- Carries the tyre of a driven wheel and bolts to a hub reducer. Two per vehicle, 300 a year.
- Datum: the reducer's flange face, which looks outward. The flange is 146 mm across, with eight M6 threads on a 130 mm circle.
- A 110 mm pilot projects 21.6 mm outward from that face.
- The tyre is polyurethane rubber, cured onto the rim, 200 mm across and 45 mm wide. Its tread runs from 19 mm inboard to 26 mm outboard of the face.
- A fixed beam stands 22.4 mm inboard, and the vehicle's side panel 31.5 mm outboard.
- Also inboard, a fixed part of the reducer, 140 mm across, reaches to 10.4 mm from the face.
- Loads: 1.5 kN radially and 96 N m of peak torque, on indoor concrete.

The reducer fills the middle of the wheel, so the rim is a ring with a thin web that sits over the reducer's flange. I turn it from hollow 6061-T6 bar in two set-ups: at 300 a year that needs no pattern or die.

The outside is 170 mm, which leaves 15 mm of tyre. Inside, both dishes are 156 mm across: 5 mm a side round the flange and 8 round the fixed part, with a 7 mm wall under the tyre.

The web is 8 mm thick. It lies 19 mm in from the inner edge and 18 from the outer, so the tread falls where it should. The pilot's end and the screw heads stay inside the outer dish.

The 110 mm bore centres the rim. Peak torque puts only 96/0.065/8 = 185 N on each M6, which friction under the heads holds easily. The eight 6.6 mm holes are drilled in a jig.

The part in CadQuery (millimetres):

```python
"""Wheel rim. z runs outward from its inner edge; the reducer's flange face, the datum, lies at z = 19."""

import math
import cadquery as cq

CLEAR = {3: 3.4, 4: 4.5, 5: 5.5, 6: 6.6, 8: 9, 10: 11, 12: 13.5}
WHEEL_W = 45
WHEEL_RIM_D = 170
WHEEL_DISH_D = 156
WHEEL_DISH = 18
WHEEL_WEB = 8
HUB_DRUM = 110


def polar(radius, angle, about=(0, 0)):
    return (about[0] + radius * math.cos(math.radians(angle)), about[1] + radius * math.sin(math.radians(angle)))


def circle_of(across, count, start=0, about=(0, 0)):
    return [polar(across / 2, start + 360 * k / count, about) for k in range(count)]


WHEEL_SCREWS = circle_of(130, 8)


def turned(profile):
    """A round piece, revolved from its half section as (radius, z)."""
    return cq.Workplane("XZ").polyline(profile).close().revolve(360, (0, 0), (0, 1))


def make_wheel_rim():
    outer, dish, bore = WHEEL_RIM_D / 2, WHEEL_DISH_D / 2, HUB_DRUM / 2
    web = WHEEL_W - WHEEL_DISH
    rim = turned([
        (outer, 0), (outer, WHEEL_W), (dish + 1, WHEEL_W), (dish, WHEEL_W - 1), (dish, web), (bore, web),
        (bore, web - WHEEL_WEB + 1), (bore + 1, web - WHEEL_WEB), (dish, web - WHEEL_WEB), (dish, 1), (dish + 1, 0),
    ])
    screws = cq.Workplane("XY").pushPoints(WHEEL_SCREWS).circle(CLEAR[6] / 2).extrude(WHEEL_W)
    return rim.cut(screws)


result = make_wheel_rim()
```
